Inside a tiny servo this piece holds the works in line, hanging in a tub of 14.8 x 7.0 mm inside with rebates at its rim (z = 10 from the floor's middle): 0.6 deep, two 11.06 long to y = ±3.81, one 3.26 wide to x = 7.71. It holds a 6 mm motor at x = 4 with a 2 x 0.5 mm nose, a 6 x 2.1 mm sensor at x = -3.9 with a flat 2.6 mm toward +x and a 0.8 mm shaft, both topping out at z = 9.1, and a 0.6 mm post at x = 0.1 from z = 8.75, loaded sideways by about 8 N; gears run on it at z = 9.85 (post, 6.51 mm wheel) and 10.70 (sensor shaft). It also centres the cover, as wide inside as the tub, clears 1 mm screws at (-7.1, ±3.2) and (6.6, 2.7) and the corner pillars round them, 1.05 mm in radius (the first two in tub and cover, the third only in the cover), and clamps three 0.8 mm wires lying on the foot, z = 2.6, of a dovetail slot at x = -8, 3.8 mm wide, 0.2 wider a side 0.7 in, leaning 3°; 200,000 a year.

The lower seats of all the shafts belong in one piece, so that one mould sets their distances. It is injection moulded in PA6, with a 0.6 mm plate between the motor and the gears.

Moulded bores can't grip bought cans evenly. Each socket is therefore 0.04 mm loose, and small ribs do the gripping, six on the motor and five on the sensor, pressed 0.05 mm each. The motor's socket holds 3 mm of the can, and the nose hole only centres it. The sensor's flat keys it.

The post presses by 0.02 mm into a blind seat 1.1 mm deep, backed by a web between the sockets. A 0.15 mm boss carries the first gear. The second stands on a collar that is cut away toward +x, because the first wheel passes 0.35 mm from the sensor's shaft.

Three ears hang the deck in the rebates, and a spigot up to z = 10.5 centres the cover. A slit lets the floor screw through. The shutter runs down the slot to z = 3.2 and squeezes the wires by a quarter.

CAD program (build123d, mm):

```python
"""Gear deck. Carries post, motor and potentiometer (the sensor), and sets the cover on the lower case"""

import math
from build123d import *

CASE_L = 16.0
CASE_W = 8.2
DRAFT = 0.6
SEAM = 10.0
WALL = 0.6
ROOM_R = 0.25
SEAT_FIT, LEAD_IN, FINE_LEAD = 0.03, 0.15, 0.1  # play a side round the deck; chamfers, and those beside thin walls
DECK_UNDER, DECK_TOP, SPIGOT_TOP = 9.1, 9.7, 10.5
WELL_X, DECK_WELL = -0.2, (10.8, 6.0, 0.8)  # inside the spigot, under the gears: its middle; length, width, corners
WHEEL_WELL_D, SPIGOT_GAP = 6.9, 3.6  # the well widens round gear A's wheel, and the spigot is open there
EAR_W, EAR_T, SIDE_EAR_L, END_EAR_L = 0.28, 0.6, 11.0, 3.2  # the deck's ears lie in rebates of the lower case, and the cover clamps them
SOCKET_OUTSIDE_D, MOTOR_GRIP, WEB_W = 7.2, 3.0, 2.4  # the sockets under the deck, and the web between them that holds the post
OUTPUT_X, POST_X = -3.9, 0.1
MOTOR_X = 4.0
SCREW_X = 7.1
SCREW_Y = 3.2
COVER_SCREWS = [(-SCREW_X, -SCREW_Y), (-SCREW_X, SCREW_Y)]
FLOOR_SCREW = (6.6, 2.7)
SCREW_SLIT = 1.3
PILLAR_R = 1.05
FACES = (0.6, 0.6, 1.25, 2.8)  # wheels A, B, C and the output's: 40 MPa at most in their roots when stalled at 6 V
RUNNING_FIT, END_PLAY, WHEEL_GAP = 0.05, 0.15, 0.25  # on the diameter; along the axis; from one wheel to the next above it
WHEEL_Z = [DECK_TOP + END_PLAY + sum(FACES[:k]) + k * WHEEL_GAP for k in range(4)]
GEAR_A_Z = (WHEEL_Z[0], WHEEL_Z[0] + FACES[0], WHEEL_Z[2])
GEAR_B_Z = (WHEEL_Z[1], WHEEL_Z[1] + FACES[1], WHEEL_Z[3])
POST_PRESS = 0.02
RIB_PRESS = 0.1
LOCATING_FIT = 0.01  # the motor's nose in its hole
SOCKET_FIT, CRUSH_RIB_R, CRUSH_RIBS = 0.04, 0.2, 6  # motor and potentiometer are gripped by ribs, not by the bore
THRUST_D = 2.0  # bosses that the gears run on
POST_D = 0.6
POST_Z = 8.75
MOTOR_D = 6.0
NOSE_D = 2.0
POT_D, POT_H, POT_KEY = 6.0, 2.1, 2.6
POT_SHAFT_D = 0.8
POT_FLAT = 0.28
EXIT_Z, EXIT_H = 2.9, 0.6  # the wires' way out, at the foot of a slot in the case's -x end; the deck's shutter closes the slot and squeezes them by a quarter
EXIT_W, DOVETAIL, SHUTTER_T = 3.8, 0.2, 0.7  # at the rim; the slot widens inward, so that a pull on the lead can't lift the shutter out
SHUT_OFF = 3  # degrees that the slot's sides lean
POT_SHAFT_HOLE = POT_SHAFT_D + RUNNING_FIT
NOSE_HOLE = NOSE_D + LOCATING_FIT
POT_Z = DECK_UNDER - POT_H
MOTOR_SOCKET_Z = DECK_UNDER - MOTOR_GRIP
SLIT_ANGLE = math.degrees(math.atan2(FLOOR_SCREW[1], FLOOR_SCREW[0] - MOTOR_X))
ALL_SCREWS = [*COVER_SCREWS, FLOOR_SCREW]
DOWN = (0, 0, -1)
ON_FLOOR = (Align.CENTER, Align.CENTER, Align.MIN)
HANGING = (Align.CENTER, Align.CENTER, Align.MAX)


def level(z):
    return Plane.XY.offset(z)


def polar(radius, degrees):
    return (radius * math.cos(math.radians(degrees)), radius * math.sin(math.radians(degrees)))


def edges_at(builder, z):
    return builder.edges().filter_by(lambda e: abs(e.bounding_box().min.Z - z) < 1e-4 and abs(e.bounding_box().max.Z - z) < 1e-4)


def rim_at(builder, z, diameter):
    return edges_at(builder, z).filter_by(GeomType.CIRCLE).filter_by(lambda e: abs(2 * e.radius - diameter) < 1e-3)


def drafted(plan, rise, angle=DRAFT, end_radius=0.0):
    """A plan extruded up or down from its level, its sides leaning in as a mould wants them, and its far edge rounded."""
    way, start = (0, 0, math.copysign(1, rise)), plan.faces()[0].center()
    with BuildPart() as prism:
        extrude(plan, abs(rise), dir=way)
        draft(prism.faces().filter_by(Plane.XY, reverse=True), Plane(start, z_dir=way), angle)
        if end_radius:
            fillet(edges_at(prism, start.Z + rise), end_radius)
    return prism.part


def room_plan(z, screws, inset=0.0):
    """The inside of the case, round the pillars of those screws."""
    with BuildSketch(level(z)) as plan:
        Rectangle(CASE_L - 2 * (WALL + inset), CASE_W - 2 * (WALL + inset))
        with Locations([(x + math.copysign(PILLAR_R, x), y + math.copysign(PILLAR_R, y)) for x, y in screws]):
            RectangleRounded(4 * PILLAR_R + 2 * inset, 4 * PILLAR_R + 2 * inset, PILLAR_R + inset, mode=Mode.SUBTRACT)
        fillet(plan.vertices().filter_by(lambda v: min(CASE_L / 2 - abs(v.X), CASE_W / 2 - abs(v.Y)) < WALL + inset + 1e-4), ROOM_R)
    return plan.sketch


def ear_plan(z, play=0.0):
    """The deck's three ears, which reach back into it by their own width; with play, the rebates that take them."""
    with BuildSketch(level(z)) as plan:
        with GridLocations(0, CASE_W - 2 * WALL, 1, 2):
            Rectangle(SIDE_EAR_L + 2 * play, 2 * (EAR_W + play))
        with Locations((CASE_L / 2 - WALL, 0)):
            Rectangle(2 * (EAR_W + play), END_EAR_L + 2 * play)
    return plan.sketch


def flatted_plan(z, diameter, flat, x=0.0):
    """A circle with one flat, which faces +x at that distance from the centre."""
    with BuildSketch(level(z)) as plan:
        with Locations((x, 0)):
            Circle(diameter / 2)
        with Locations((x + flat, 0)):
            Rectangle(diameter, diameter, align=(Align.MIN, Align.CENTER), mode=Mode.SUBTRACT)
    return plan.sketch


def dovetail(foot, beyond=0.0, play=0.0):
    """A wedge in the case's -x end, from the seam down to its foot: with play the shutter; run on beyond both its faces, the lead's slot."""
    skin, half = -CASE_L / 2, EXIT_W / 2 - play
    side = [(skin - beyond, half - DOVETAIL * beyond / SHUTTER_T), (skin + SHUTTER_T, half + DOVETAIL)]
    if beyond:
        side.append((skin + SHUTTER_T + beyond, half + DOVETAIL))
    with BuildPart() as wedge:
        with BuildSketch(level(SEAM)):
            Polygon(*[(x, -y) for x, y in side], *side[::-1], align=None)
        extrude(amount=SEAM - foot, dir=DOWN)
        rim = Plane((0, 0, SEAM), z_dir=DOWN)
        draft(wedge.faces().filter_by(lambda f: abs(f.center().Y) > half / 2), rim, SHUT_OFF)
        draft(wedge.faces().filter_by(Axis.X), rim, DRAFT)
    return wedge.part


with BuildPart() as deck:
    # Plate, with the ears that it hangs by
    add(drafted(room_plan(SEAM, COVER_SCREWS, SEAT_FIT), DECK_UNDER - SEAM))
    extrude(ear_plan(SEAM), EAR_T, dir=DOWN)
    chamfer(edges_at(deck, SEAM - EAR_T).filter_by(lambda e: abs(e.center().Y) > CASE_W / 2 - WALL + LEAD_IN or e.center().X > CASE_L / 2 - WALL + LEAD_IN), FINE_LEAD)

    # Spigot that sets the cover's bores over the deck's
    extrude(room_plan(SEAM, ALL_SCREWS, SEAT_FIT), SPIGOT_TOP - SEAM)
    chamfer(edges_at(deck, SPIGOT_TOP), LEAD_IN)
    with BuildSketch(level(DECK_TOP)):
        with Locations((WELL_X, 0)):
            RectangleRounded(*DECK_WELL)
        with Locations((POST_X, 0)):
            Circle(WHEEL_WELL_D / 2)
    extrude(amount=SPIGOT_TOP - DECK_TOP, mode=Mode.SUBTRACT)
    with Locations((POST_X, 0, SEAM)):
        Box(SPIGOT_GAP, CASE_W, SPIGOT_TOP - SEAM, align=ON_FLOOR, mode=Mode.SUBTRACT)

    # Sockets for the motor and the keyed potentiometer, flatted to pass the case's walls, and the web between them
    for x, mouth in ((MOTOR_X, MOTOR_SOCKET_Z), (OUTPUT_X, POT_Z)):
        with BuildSketch(level(DECK_UNDER), mode=Mode.PRIVATE) as socket:
            with Locations((x, 0)):
                Circle(SOCKET_OUTSIDE_D / 2)
            add(room_plan(0, COVER_SCREWS, 1.5 * SEAT_FIT), mode=Mode.INTERSECT)
        add(drafted(socket.sketch, mouth - DECK_UNDER))
    with Locations((POST_X, 0, DECK_UNDER)):
        Box(WEB_W, WEB_W, DECK_UNDER - POST_Z + WALL, align=HANGING)
    with Locations((MOTOR_X, 0, MOTOR_SOCKET_Z)):
        Cylinder((MOTOR_D + SOCKET_FIT) / 2, MOTOR_GRIP, align=ON_FLOOR, mode=Mode.SUBTRACT)
    extrude(flatted_plan(POT_Z, POT_D + SOCKET_FIT, POT_KEY, OUTPUT_X), POT_H, mode=Mode.SUBTRACT)
    for x, diameter, mouth, turn in ((MOTOR_X, MOTOR_D, MOTOR_SOCKET_Z, SLIT_ANGLE + 180 / CRUSH_RIBS), (OUTPUT_X, POT_D, POT_Z, 0)):
        chamfer(edges_at(deck, mouth).filter_by(lambda e: abs(math.hypot((e @ 0).X - x, (e @ 0).Y) - diameter / 2) < SOCKET_FIT), FINE_LEAD)
        with BuildSketch(level(DECK_UNDER)):
            with Locations((x, 0)), PolarLocations((diameter - RIB_PRESS) / 2 + CRUSH_RIB_R, CRUSH_RIBS, turn):
                Circle(CRUSH_RIB_R)
        extrude(amount=DECK_UNDER - mouth - LEAD_IN, dir=DOWN)

    # Slit for the floor screw: a fork in the plate, which guides it, and a gap in the socket
    with BuildSketch(level(DECK_UNDER)):
        with Locations(Vector(FLOOR_SCREW) + polar(WALL, SLIT_ANGLE)):
            SlotCenterToCenter(2 * WALL, SCREW_SLIT, rotation=SLIT_ANGLE)
    extrude(amount=SEAM - DECK_UNDER, mode=Mode.SUBTRACT)
    with Locations(Location((*FLOOR_SCREW, DECK_UNDER), (0, 0, SLIT_ANGLE))):
        Box(2 * SCREW_SLIT, SCREW_SLIT, MOTOR_GRIP, align=HANGING, mode=Mode.SUBTRACT)

    # Thrust boss for gear A; part of a collar for gear B, clear of A's teeth; the sensor shaft's bearing, the motor's pilot and the post's seat
    with Locations((POST_X, 0, DECK_TOP)):
        Cylinder(THRUST_D / 2, GEAR_A_Z[0] - DECK_TOP, align=ON_FLOOR)
    extrude(flatted_plan(DECK_TOP, POT_SHAFT_HOLE + 2 * WALL, POT_FLAT, OUTPUT_X), GEAR_B_Z[0] - DECK_TOP)
    with Locations((OUTPUT_X, 0, DECK_UNDER)):
        Cylinder(POT_SHAFT_HOLE / 2, GEAR_B_Z[0] - DECK_UNDER, align=ON_FLOOR, mode=Mode.SUBTRACT)
    chamfer(rim_at(deck, DECK_UNDER, POT_SHAFT_HOLE), LEAD_IN)
    with Locations((MOTOR_X, 0, DECK_UNDER)):
        Cylinder(NOSE_HOLE / 2, DECK_TOP - DECK_UNDER, align=ON_FLOOR, mode=Mode.SUBTRACT)
    chamfer(rim_at(deck, DECK_UNDER, NOSE_HOLE), LEAD_IN)
    with Locations((POST_X, 0, POST_Z)):
        Cylinder((POST_D - POST_PRESS) / 2, GEAR_A_Z[0] - POST_Z, align=ON_FLOOR, mode=Mode.SUBTRACT)
    chamfer(rim_at(deck, GEAR_A_Z[0], POST_D - POST_PRESS), LEAD_IN)

    # Shutter that closes the lead's slot, with a lead-in and a blunt edge where it pinches the wires
    add(dovetail(EXIT_Z + EXIT_H / 2, play=SEAT_FIT))
    chamfer(edges_at(deck, EXIT_Z + EXIT_H / 2), FINE_LEAD)

result = deck.part
```
